At each end of a heat-sealing bar, 26 A must pass for up to 3 s from a lift rod to the heating ribbon, and the ribbon must be kept taut. Datum is the lower edge of the bar's end: the rod's 12.7 mm shoulder bears from below 60 mm inboard, with an 8 mm peg that enters the bar; the bar has an M4 thread 14 mm inboard; the ribbon runs 38.7 mm up and ends in a tag with an M3 hole 29 mm up; the tag's inner face lies 3.7 mm beyond the bar's end. When hot, the ribbon grows 0.55 mm at this end. Its pull must stay between 15 and 30 N. The bar is lifted off its rods for washing. Two per machine make 4,000 a year.

One bent strip can be both conductor and spring. Its lower leg lies under the bar, clamped by the M4 screw, and rests bare on the rod's shoulder, so the bar lifts off with no wire to undo. A 9 mm hole clears the peg.

With the ribbon on, the upright leg stands 2.5 mm clear of the bar's end and works as a leaf. In phosphor bronze 12.7 x 1.21 mm, 1 N at its top moves the straight leaf 0.073 mm (L³/3EI over 35.6 mm), the bend 0.033 mm and the lower leg, outward of its screw, 0.018 mm. That is 0.124 mm in all, or about 8 N/mm. Set to 24 N cold, it loses 4.4 N as the ribbon grows, and 19.6 N remain. The stress at its root is 24 x 38 / 3.1 = 294 MPa, which calls for spring-hard strip.

A free leaf that stood upright, just where the tag sits, would give the ribbon no pull at all, 15 N short of the least, and let it hang slack when hot. So the strap is bent 4.8° short of square, and the free leaf leans out 24 / 8 = 3 mm at its top. Strip and bend vary, so the lean is then trimmed until 24 N, read on a spring balance, draws the top back to 2.5 mm from the bar's end. Both leaves are pressed in while the ribbon is screwed on.

Beside the peg hole 4.5 mm² carries at most 26 A, or 5.8 A/mm², for no more than 3 s. The strap is laser-cut, bent to a 2.5 mm radius and nickel-plated, to keep the contact face clean. A 4.2 mm hole takes a pressed-in M3 nut for the tag.

The part in CadQuery (millimetres):

```python
"""Contact strap. Leads the current from the lift rod's shoulder to the ribbon's tag. Its upright leg is a leaf spring that keeps the hot ribbon taut.

The origin is the middle of the bar's underside; the bar's end lies at y = 210.
The strap is drawn free, before the ribbon is fitted."""

import cadquery as cq

BAR_L = 420
BAR_H = 38.1
END_SCREW_Z = 29
STRAP_T = 1.21
STRAP_W = 12.7
STRAP_R = 2.5
STRAP_LEAN = 3  # how far the free leaf leans out at its top; the ribbon draws it back
STRAP_SCREW_Y = 196
STRAP_NUT = 4.2
TAG_Y = BAR_L / 2 + STRAP_R + STRAP_T
LIFT_Y = 150
PEG_HOLE = 8.6

leaf = TAG_Y - STRAP_T
rise = BAR_H - STRAP_R
length = (rise**2 + STRAP_LEAN**2) ** 0.5
c, s = rise / length, STRAP_LEAN / length  # cosine and sine of the lean
strap = (
    cq.Workplane("YZ")
    .moveTo(LIFT_Y - 12, 0)
    .lineTo(leaf - STRAP_R, 0)
    .tangentArcPoint((leaf - STRAP_R * (1 - c), STRAP_R * (1 - s)), relative=False)
    .line(STRAP_LEAN, rise)
    .line(STRAP_T * c, -STRAP_T * s)
    .line(-STRAP_LEAN, -rise)
    .tangentArcPoint((leaf - STRAP_R, -STRAP_T), relative=False)
    .lineTo(LIFT_Y - 12, -STRAP_T)
    .close()
    .extrude(STRAP_W / 2, both=True)
)
strap = (
    strap.copyWorkplane(cq.Workplane("XY"))
    .pushPoints([(0, LIFT_Y)])
    .hole(PEG_HOLE + 0.4)
    .copyWorkplane(cq.Workplane("XY"))
    .pushPoints([(0, STRAP_SCREW_Y)])
    .hole(4.5)
    .copyWorkplane(cq.Workplane(cq.Plane((0, leaf, STRAP_R), (1, 0, 0), (0, -c, s))))  # square to the leaf
    .pushPoints([(0, END_SCREW_Z - STRAP_R)])
    .hole(STRAP_NUT)
)

result = strap
```
